A rod carries the force of a 20 mm air piston to the customer's load, which screws on by an M5 male thread needing at least 6 mm of grip. All positions run from the rod's tip. With the rod in, its guide, bored 10.05 mm, starts at 5.2 mm, and a 10 mm U-cup seal sits behind it; the seal is slid on over the tip. From 33 mm a stack follows: a washer with a 6.2 mm hole, a spacer with 6.1 mm, and a piston with a 6 H7 bore ending at 48.5 mm in a 90° countersink 1.5 mm deep. The stack must be clamped for good, with nothing beyond the piston's end. The load must be tightened without twisting the seal. Pull reaches 236 N from air and about 800 N in end blows. The rod slides at up to 500 mm/s and may spin. Make 30,000 a year.

Seal and guide want a hard, smooth, rust-free surface: 304 stainless, turned, ground to 9.96 mm and hard chromed to 10 f8. The shoulder at 33 mm takes the stack, and a 5.98 mm spigot carries it.

No nut fits within the piston, so the spigot's end is hollow, 4.2 mm across, and is flared into the countersink to 7.8 mm. It ends 0.25 mm below the piston's face. The hollow section is 14.2 mm², so an 800 N blow gives 56 MPa.

The tip has an M5 thread with 7 mm of full depth. Flats 8 mm across take a spanner and leave 1.5 mm round the thread. They are 3 mm long and run out in 30° ramps by 4.7 mm, short of the guide; the seal's lip climbs these ramps at assembly instead of meeting a step. Thread and spigot are masked from the chrome.

The model, in build123d:

```python
"""Piston rod. Tip on z = 0. The spigot's hollow end is flared into the piston's countersink."""

import math
from build123d import *

STROKE = 15
TRAVEL = STROKE + 0.4  # between the cushions: the stroke may be 2 over, but never short
EDGE = 0.2  # edge break
LEAD_IN = 0.3
RAMP_ANGLE = 30  # lead-ins for the seals
DRILL_POINT = 140
M5, M5_PITCH, M5_DRILL = 5, 0.8, 4.2
CLIP_EDGE = 1.5
CLIP_T = 1
CUSHION_PROUD = 1.5
COVER_AT = CLIP_EDGE + CLIP_T  # the air holds it against the circlip
COVER_LENGTH = 9.1
WASHER_T = 1
MAGNET_T = 4
MAGNET_PLAY = 0.2  # the brittle ring is never clamped
SPACER_FLANGE = 1.3
SPACER_HUB = MAGNET_T + MAGNET_PLAY
PISTON_LENGTH = 9
PISTON_BORE = 6
PISTON_SINK = 1.5  # 90 degree countersink for the rod's flared end
WASHER_AT = COVER_AT + COVER_LENGTH + CUSHION_PROUD + TRAVEL
SPACER_AT = WASHER_AT + WASHER_T
PISTON_AT = SPACER_AT + SPACER_FLANGE + SPACER_HUB
ROD_D = 9.96  # ground size; 10 f8 with its chrome
ROD_OUT = 4.5
ROD_FLATS = 8
ROD_FLATS_LENGTH = 3
ROD_FULL_THREAD = 7
ROD_THREAD_DEPTH = ROD_FULL_THREAD + 2 * M5_PITCH
ROD_DRILL_DEPTH = ROD_THREAD_DEPTH + 2 * M5_PITCH
ROD_SHOULDER = ROD_OUT + WASHER_AT
SPIGOT_D = PISTON_BORE - 0.02  # slides into the piston
FLARE_AT = ROD_OUT + PISTON_AT + PISTON_LENGTH - PISTON_SINK
FLARE, FLARE_TIP = 0.9, 0.5  # how far the hollow end is spread, and its wall at the rim
SPIGOT_END = FLARE_AT + 1.6  # before it is flared
CUP_D, CUP_DEPTH = M5_DRILL, 2.2  # the hollow in that end
SLOPE = math.tan(math.radians(RAMP_ANGLE))
RAMP = LEAD_IN / SLOPE


def section(points, blends=()):
    """A half section of (radius, z) points, to be revolved about Z; blends are (point, radius)."""
    with BuildSketch(Plane.XZ) as half:
        with BuildLine():
            Polyline(*points, close=True)
        make_face()
        for point, radius in blends:
            fillet(half.vertices().sort_by_distance((*point, 0))[0], radius)
    return half.sketch


def drill_point(d):
    return d / 2 / math.tan(math.radians(DRILL_POINT / 2))


def m5_hole(thread_depth, drill_depth, point=0):
    """A blind M5 hole from z = 0 inward, with its countersink and the drill's point."""
    return [(0, 0), (M5 / 2 + EDGE, 0), (M5 / 2, EDGE), (M5 / 2, thread_depth), (M5_DRILL / 2, thread_depth),
            (M5_DRILL / 2, drill_depth), (0, drill_depth + point)]


flared = True

rod, spigot, cup, flat, floor = ROD_D / 2, SPIGOT_D / 2, CUP_D / 2, ROD_FLATS / 2, SPIGOT_END - CUP_DEPTH
if flared:
    rim, tip = PISTON_BORE / 2 + FLARE, FLARE_TIP / math.sqrt(2)
    end = [(spigot, FLARE_AT), (rim, FLARE_AT + FLARE), (rim - tip, FLARE_AT + FLARE + tip), (cup, FLARE_AT + tip)]
else:
    end = [(spigot, SPIGOT_END - RAMP), (spigot - LEAD_IN, SPIGOT_END), (cup, SPIGOT_END)]
with BuildPart() as piston_rod:
    revolve(section([(0, 0), (rod - LEAD_IN, 0), (rod, RAMP), (rod, ROD_SHOULDER), (spigot, ROD_SHOULDER), *end,
                     (cup, floor), (0, floor - drill_point(CUP_D))]), Axis.Z)
    revolve(section(m5_hole(ROD_THREAD_DEPTH, ROD_DRILL_DEPTH, drill_point(M5_DRILL))), Axis.Z, mode=Mode.SUBTRACT)
    for side in (1, -1):  # flats for an 8 mm spanner; each runs out in a ramp, up which the rod seal's lip climbs
        extrude(section([(side * flat, 0), (side * flat, ROD_FLATS_LENGTH), (side * ROD_D, ROD_FLATS_LENGTH + (ROD_D - flat) / SLOPE), (side * ROD_D, 0)]),
                amount=ROD_D, both=True, mode=Mode.SUBTRACT)

result = piston_rod.part
```
